A robot's touch monitor stands well ahead of its mast. A short arm is needed between the mast and the steel plate to which the monitor's mount is bolted.

1. Behind: the mast, a 50 mm square tube with 4 mm corner radii, so 42 mm of its face is flat.
2. In front: a 12 mm plate, parallel to that face and 69 mm from it. Its middle band is 56 mm high, with a 24 mm hole on the arm's axis.
3. Both joints are welded.
4. Loads, measured from the mast's face: 75 N downward at 248 mm, and a visitor's 200 N downward at 348 mm, which may act up to 242 mm to one side.
5. The monitor must not visibly sag or twist.
6. 1,000 a year, indoors.

The load both bends and twists this arm, so a closed section suits it: 40 × 40 × 2 mm square tube in S235, sawn square to 69 mm and powder coated with the frame.

Bending at the mast is 200 × 0.348 + 75 × 0.248 = 88 N m. The tube's section modulus is 3,470 mm³, which gives 25 MPa. A visitor leaning on the monitor's corner adds 200 × 0.242 = 48 N m of twist, only about 8 MPa of shear in a closed tube.

Forty millimetres is also the widest common size that lands wholly on the mast's 42 mm flat. On the plate's band it leaves 8 mm above and below for the weld.

The part needs no holes. Air escapes through the hole in the plate while the ends are welded.

CAD program (FreeCAD, mm):

```python
"""Outrigger, drawn standing on end: z = 0 is its end at the plate, and z runs back to the mast."""

import FreeCAD as App
import Part
from FreeCAD import Vector

SHORT_PILLAR = 108
MAST_Y = -18
TUBE_WALL = 2
LOWER_MAST = 50
OUTRIGGER, OUTRIGGER_T = 40, 12
BOX_REAR = -232
OUTRIGGER_Y = BOX_REAR + SHORT_PILLAR
OUTRIGGER_L = MAST_Y - LOWER_MAST / 2 - OUTRIGGER_Y - OUTRIGGER_T
width = OUTRIGGER
depth = OUTRIGGER
length = OUTRIGGER_L


def rounded_bar(width, depth, radius):
    bar = Part.makeBox(width, depth, length, Vector(-width / 2, -depth / 2, 0))
    upright = [e for e in bar.Edges if e.BoundBox.ZLength > length / 2]
    return bar.makeFillet(radius, upright)


outside = rounded_bar(width, depth, 2 * TUBE_WALL)
inside = rounded_bar(width - 2 * TUBE_WALL, depth - 2 * TUBE_WALL, TUBE_WALL)
tube = outside.cut(inside)

result = tube
Part.show(result)
```
